A circuit breaker's short-circuit magnet has a steel plunger that jumps up to a fixed core. This part guides the plunger inside the coil.

Millimetres; heights from the upper face of the yoke's lower arm.

- Plunger: diameter 5.2, its shoulder resting at 1.1, rising 4. Its tail, diameter 3, passes down through the yoke's arm. A spring presses it down with 2.4 N.
- Core: diameter 5.4, reaching down to 11.1. Its flange, diameter 7.1, has its underside at 15.85.
- Yoke: the lower arm is 1.21 thick, with an open fork 4.9 wide that slides on from the side and must locate this part.
- Coil: inside diameter 7.3. This part, already holding plunger and core, is pushed into the coil from above.
- The plunger must still run freely after years in damp air, beside a coil that gives off about 1 W.
- Quantity: 2,000,000 a year.

There is little room between a 5.2 plunger and a 7.3 coil, and the plunger must never stick. I mould a plain cup in glass-filled, flame-retardant PBT, which hardly swells in damp air and so keeps its running play.

The bore is 5.4 at the floor, 0.2 over the plunger, and the outside is 7.1 at the rim. Both have 0.5 degrees of draft: the bore widens upward and the outside narrows downward. The wall therefore stays even, at about 0.7, and one core pin draws out through the rim.

There are no winding flanges, because the filled cup has to slide through the finished coil. The core's flange closes the top.

The floor is 1.05 thick and stops the returning plunger. Below it a neck of diameter 4.8 stands in the yoke's fork with 0.1 of play, and centres the cup. A 3.2 hole through floor and neck guides the plunger's tail, so the plunger is guided at two diameters.

The part in FreeCAD (millimetres):

```python
"""Bobbin. Z points up; its zero lies 18.095 above the upper face of the yoke's lower arm."""

import FreeCAD as App
import Part
from FreeCAD import Vector
from math import radians, tan

DRAFT = 0.5
PLAY = 0.1
YOKE_T = 1.21
NECK_D = 4.8
YOKE_BOTTOM = -18.7
BOBBIN_D, BOBBIN_BORE, BOBBIN_FLOOR, BOBBIN_RIM = 7.1, 5.4, -17, -2.25
TAIL_D = 3

foot = YOKE_BOTTOM + YOKE_T / 2 + 0.05
taper = (BOBBIN_RIM - foot) * tan(radians(DRAFT))

neck = Part.makeCylinder(NECK_D / 2, 1.4, Vector(0, 0, foot - 1.4))
body = Part.makeCone(BOBBIN_D / 2 - taper, BOBBIN_D / 2, BOBBIN_RIM - foot, Vector(0, 0, foot))
bore = Part.makeCone(BOBBIN_BORE / 2, BOBBIN_BORE / 2 + taper, BOBBIN_RIM - BOBBIN_FLOOR, Vector(0, 0, BOBBIN_FLOOR))
tail_hole = Part.makeCylinder(TAIL_D / 2 + PLAY, BOBBIN_FLOOR - foot + 1.4, Vector(0, 0, foot - 1.4))

result = body.fuse(neck).cut(bore).cut(tail_hole).removeSplitter()
Part.show(result)
```
